The tether of a sewer crawler ends in a plug that crews connect by hand. Design the plug's body; 300 are needed a year. Datum: the end face of the crawler's socket.

- Socket: a 22 mm recess with one flat 9.7 mm from the axis and 3.2 mm corners, 6.5 mm deep; then a plain 18 mm bore to 10.5 mm depth, which must be sealed against 1 bar of water.
- Contact insert: 14.44 mm round with a flat 6.47 mm from the axis and 2.2 mm corners, 8.3 mm long, its face 10.3 mm deep. It must stay clocked to the socket's flat.
- Coupling nut: M28 x 1 with 5 mm of grip. It slides on from the cable's end, has a 24.2 mm bore, and pulls on a face 4 mm outside the datum.
- Clocking must engage before the nut's thread and the 4 mm pins.
- Cable: 7 mm, through a gland with an M12 x 1 thread 8 mm long.
- The cable's aramid takes 1,500 N; the contacts take none.
- A spanner must hold the body.

The pull must run from aramid to nut without touching the contacts. I turn the shell from 316 bar, which stands sewage, and leave a 12.5 mm bore behind the insert in which the aramid is potted over 45 mm. That puts 1,500 / (π × 12.5 × 45) = 0.85 MPa on the bond.

The nut pulls on a 26.4 mm flange, small enough to pass its thread. The ring of contact from 24.2 to 26.4 mm is 87 mm², so 17 MPa.

A D-shaped key 6.3 mm long sits ahead of the flange. It is longer than the nut's 5 mm grip and the 4 mm pins, so it always enters first. The insert's D seat has a floor and is milled in the same set-up as the key, which holds the contacts in line with it. The 17.94 mm nose carries a 1 mm O-ring at 25% squeeze. Two flats at the cable's end take a 19 mm spanner.

The model, in FreeCAD:

```python
"""Plug shell. z runs toward the cable; the end face of the crawler's socket, the datum, is at z = 33."""

import FreeCAD as App
import Part
from FreeCAD import Vector
from math import atan2, cos, sin, sqrt

GROOVE = {1: (1.4, 0.75)}  # O-ring cord: groove width, depth
PLAY = 0.06  # running and slip fits, off the shaft's diameter
SWIVEL_NOSE = 33
SOCKET_D = 18
SOCKET_Z = (17, 22.5)
PLUG_KEY = (22, 19.4, 3.2)
PLUG_KEY_DEPTH = 6.5
PLUG_D = 24
PLUG_FLANGE = 37
PLUG_END = 87
PLUG_INSERT = (14.5, 13, 2.2)
PLUG_INSERT_Z, POTTING_D, POTTING_END, PLUG_SEAL_Z = (SOCKET_Z[1] + 0.2, 31), 12.5, 76, 24.6
RELIEF_THREAD = 12


def cylinder(d, start, end):
    return Part.makeCylinder(d / 2, end - start, Vector(0, 0, start))


def flatted(d, flats, corner, start, end, play=0):
    """A D whose flat is on +x, with rounded corners."""
    r, flat = (d + play) / 2, (flats + play) / 2
    x = flat - corner
    y = sqrt((r - corner) ** 2 - x ** 2)
    turn = atan2(y, x)
    mid_x, mid_y = x + corner * cos(turn / 2), y + corner * sin(turn / 2)
    end_x, end_y = r * cos(turn), r * sin(turn)
    edges = [
        Part.LineSegment(Vector(flat, -y, start), Vector(flat, y, start)).toShape(),
        Part.Arc(Vector(flat, y, start), Vector(mid_x, mid_y, start), Vector(end_x, end_y, start)).toShape(),
        Part.Arc(Vector(end_x, end_y, start), Vector(-r, 0, start), Vector(end_x, -end_y, start)).toShape(),
        Part.Arc(Vector(end_x, -end_y, start), Vector(mid_x, -mid_y, start), Vector(flat, -y, start)).toShape(),
    ]
    return Part.Face(Part.Wire(edges)).extrude(Vector(0, 0, end - start))


def ring_groove(d, at, cord):
    """An O-ring groove in a shaft that runs in a bore of d."""
    width, depth = GROOVE[cord]
    low, high = at - width / 2, at + width / 2
    return cylinder(d + 2, low, high).cut(cylinder(d - 2 * depth, low, high))


nose, tip, key, crest = (SOCKET_D - PLAY) / 2, PLUG_INSERT_Z[0], SWIVEL_NOSE - PLUG_KEY_DEPTH + 0.2, PLUG_KEY[0] / 2 - PLAY

# Nose with its lead-in chamfer and seal groove
shell = Part.makeCone(nose - 0.4, nose, 0.4, Vector(0, 0, tip))
shell = shell.fuse(cylinder(2 * nose, tip + 0.4, SWIVEL_NOSE))
shell = shell.cut(ring_groove(SOCKET_D, PLUG_SEAL_Z, 1))

# Key, chamfered at its lower edge
key_height = SWIVEL_NOSE - key
key_pad = flatted(*PLUG_KEY, key, SWIVEL_NOSE, play=-2 * PLAY)
key_pad = key_pad.common(Part.makeCone(crest - 0.4, crest - 0.4 + key_height, key_height, Vector(0, 0, key)))

# Flange and body
shell = shell.multiFuse([
    key_pad,
    cylinder(2 * 13.2, SWIVEL_NOSE, PLUG_FLANGE),
    cylinder(PLUG_D, PLUG_FLANGE, PLUG_END - 8),
    Part.makeCone(PLUG_D / 2, 10, 8, Vector(0, 0, PLUG_END - 8)),
]).removeSplitter()

shell = shell.cut(flatted(*PLUG_INSERT, *PLUG_INSERT_Z))
shell = shell.cut(cylinder(POTTING_D, tip, POTTING_END))  # the aramid is potted here
shell = shell.cut(cylinder(RELIEF_THREAD, POTTING_END, PLUG_END))  # thread at its major diameter
for y in (9.5, -13):  # 19 spanner
    shell = shell.cut(Part.makeBox(24, 3.5, 9, Vector(-12, y, PLUG_END - 9)))

result = shell.removeSplitter()
Part.show(result)
```
